A cart for cut sheet metal runs on two rails along a workshop floor, and each rail is made up of two of these lengths.

Datum: the top of the anchored floor strips that carry the rail.
- Running length of each rail: 7100
- Strips 160 wide, with gaps of 40 between them
- Anchors beside the rail stand 30 high
- Wheels 160 in diameter with a tread 42 wide; flanges reach 12 below the tread, the gearmotor's case 20
- Full cart 3460 kg on four wheels
- Dusty hall; 160 lengths a year

Height comes first. The gearmotor's case hangs 20 below the tread and the anchors stand 30 high. A rail of 55 holds the case 5 and the wheels' flanges 13 above the height of the anchors, so no anchor has to be kept out of their way.

The width of 30 lies wholly under the tread. A wheel brings 8.5 kN, and along that line the contact pressure is 0.418 x √(8500 x 210000 / (30 x 80)) = 360 MPa. S235 of this thickness first yields under such a line at about 375, so it will do as long as the load is fairly even. An uneven pack may roll the surface in a little.

Bending doesn't matter: over a 40 mm gap it makes 6 MPa.

Each length is flat bar, 30 x 55, sawn to 3550. Two make one rail, and they meet in the middle of a strip. There are no holes, because the weld holds the rail.

CAD program (FreeCAD, mm):

```python
"""Floor rail. Origin: in the middle of one end face, 27.5 above the top of the floor strips."""

import FreeCAD as App
import Part
from FreeCAD import Vector

FLOOR_RAIL = (30, 55)
FLOOR_RAIL_LENGTH = 3550

width, height = FLOOR_RAIL

result = Part.makeBox(width, FLOOR_RAIL_LENGTH, height, Vector(-width / 2, 0, -height / 2))
Part.show(result)
```
